Set down on its hinge side, a packed suitcase stands on four of these, and one may take the whole 250 N. Each sits on a 2.2 mm plastic wall over a 3.1 mm hole, which is the datum. A 3 x 22 mm semi-tubular steel rivet holds it, with a head 5.5 mm across and 0.9 mm high; of the 20.2 mm that it grips, the wall and a washer inside, which lies where the wall starts to curve, take 3.4 mm. The wall leans 7 degrees from square to the floor's normal; on one side of the hole it is flat, and on the other it curves away with a 30 mm radius. Hinges nearby stand 18 mm out from the wall at the hole and must not touch the floor. Floors are wet and rough, and no metal may scratch them. 200,000 are needed a year, in the case's red.

To keep hinges that stand 18 mm out off the floor, the foot is 22 mm high, which leaves 4 mm. It is a cone, about 21 mm across at the wall and 12 mm at the tip, with a 3 mm radius there.

At 200,000 a year it is injection-moulded, in ABS coloured through, so that scuffs stay red. A solid cone would sink and cool slowly, so it is cored from below to walls of about 2 mm, with a boss in the middle for the rivet. Only the ring round the rivet's well is thicker, up to 4 mm, so it cools last and may sink a little. Near the tip the outer wall still has about 80 mm² of section: 250 N gives 3 MPa.

The rivet's head sits at the bottom of a well 5.2 mm deep, so it can't reach the floor. 

The underside is cut to the wall's own shape, flat and curved, so the foot sits without rocking on a single rivet.

The model, in FreeCAD:

```python
"""Foot. A cored cone that is shaped to the shell; the rivet's head lies in a well in its tip."""

from math import cos, radians, sin, tan

import FreeCAD as App
import Part
from FreeCAD import Vector

WIDTH, HALF = 480, 100
CROWN, CROWN_X, EDGE, LEAN = 3200, -110, 30, 7
SHELL_IN = 6.3  # how far the wall lies inside the case's width, at the height FRAME
FRAME = 42
RIVET_HOLE = 3.1
MOULDED = 2
ROOT = 0.5
FOOT_Z, FOOT_H, FOOT_TIP = 73, 22, 12
FOOT_D = 22
FOOT_SEAT = 16.8


def wall_depth(z):
    return SHELL_IN + (z - FRAME) * tan(radians(LEAN))


def on_wall(z):
    """On the hinge side of a shell, z pointing out."""
    lean = radians(LEAN)
    x_dir = Vector(0, 1, 0)
    normal = Vector(-cos(lean), 0, sin(lean))
    return App.Placement(
        Vector(wall_depth(z) - WIDTH / 2, 0, z),
        App.Rotation(x_dir, normal.cross(x_dir), normal, "ZXY"),
    )


def dome():
    """The hinge side of a shell's solid shape, as long as a foot needs."""
    top = HALF + 5
    crown = Part.makeCylinder(
        CROWN, 4 * FOOT_D, Vector(CROWN_X, -2 * FOOT_D, HALF - CROWN), Vector(0, 1, 0)
    )
    outline = [
        (wall_depth(FRAME) - WIDTH / 2, FRAME),
        (wall_depth(top) - WIDTH / 2, top),
        (0, top),
        (0, FRAME),
    ]
    points = [Vector(x, -FOOT_D, z) for x, z in outline]
    side = Part.Face(Part.makePolygon(points + points[:1]))
    solid = side.extrude(Vector(0, 2 * FOOT_D, 0)).common(crown)
    wall = min(solid.Faces, key=lambda f: f.CenterOfMass.x)
    edge = max(wall.Edges, key=lambda e: e.CenterOfMass.z)
    return solid.makeFillet(EDGE, [edge])


def under_foot():
    shape = dome()
    shape.Placement = on_wall(FOOT_Z).inverse()
    return shape


under, roof = -3, FOOT_SEAT - MOULDED
profile = [
    (RIVET_HOLE / 2 + 0.25, under), (3.2, under), (3.5, roof), (5.4, roof),
    (FOOT_D / 2 - MOULDED, under), (FOOT_D / 2, under),
    (FOOT_TIP / 2, FOOT_H), (3.1, FOOT_H), (2.9, FOOT_SEAT), (RIVET_HOLE / 2, FOOT_SEAT),
]
points = [Vector(x, 0, z) for x, z in profile]
foot = Part.Face(Part.makePolygon(points + points[:1])).revolve(
    Vector(0, 0, 0), Vector(0, 0, 1), 360
)
foot = foot.makeFillet(ROOT, [
    e for e in foot.Edges
    if isinstance(e.Curve, Part.Circle) and abs(e.Curve.Center.z - roof) < 0.01
])
tip = max(foot.Faces, key=lambda f: f.CenterOfMass.z)
foot = foot.makeFillet(3, [max(tip.Edges, key=lambda e: e.Length)])

result = foot.cut(under_foot())
Part.show(result)
```
